A 10 mm steel rod slides through a 10.5 mm hole in a clamp's handle. One of these sits on each end of the rod. At the straight end it stops the rod from sliding out; near the other end the rod is bent by 25°, and the bend meets the handle first.

- The rod is plain, without thread or shoulder. Its end may be worked with a punch once this part is on.
- At the straight end, the inner face strikes the handle each time the rod is slid across.
- The palm pushes on this part with up to 200 N, so it must have no sharp rims.
- It must stay on for the life of the clamp.
- Keep it within 25 mm across and 12 mm long, as it swings close to other parts.
- Outdoors; 6,000 a year.

A small ring turned from S235 bar is enough: 18 mm across and 8 mm long. Inside its chamfer, the face that meets the handle is 16 mm across. It overlaps the 10.5 mm hole by almost 3 mm all round, so the rod can't pull through.

The bore is reamed to 9.97 mm and pressed on the 10 mm rod. Knocks against the handle could shift a press fit in time, so the outer end of the bore is countersunk to 12.4 mm. The rod's end is punched outward into that cone and locks the ring.

Both outer rims are chamfered 1 mm for the palm. Countersink, bore and one face are cut before the ring is parted off, and a second set-up faces the side that meets the handle. The ring is painted.

CAD program (CadQuery, mm):

```python
"""Collar."""

import cadquery as cq

BAR_D = 10
COLLAR_D, COLLAR_L, COLLAR_EDGE = 18, 8, 1
COLLAR_BORE, BAR_FLARE = 9.97, 1.2  # reamed, and pressed on the plain rod

collar = (
    cq.Workplane("XY")
    .circle(COLLAR_D / 2)
    .extrude(COLLAR_L)
    .edges("%CIRCLE")
    .chamfer(COLLAR_EDGE)
    .faces(">Z")
    .workplane(origin=(0, 0, COLLAR_L))
    .cskHole(COLLAR_BORE, BAR_D + 2 * BAR_FLARE, 90)
)

result = collar
```
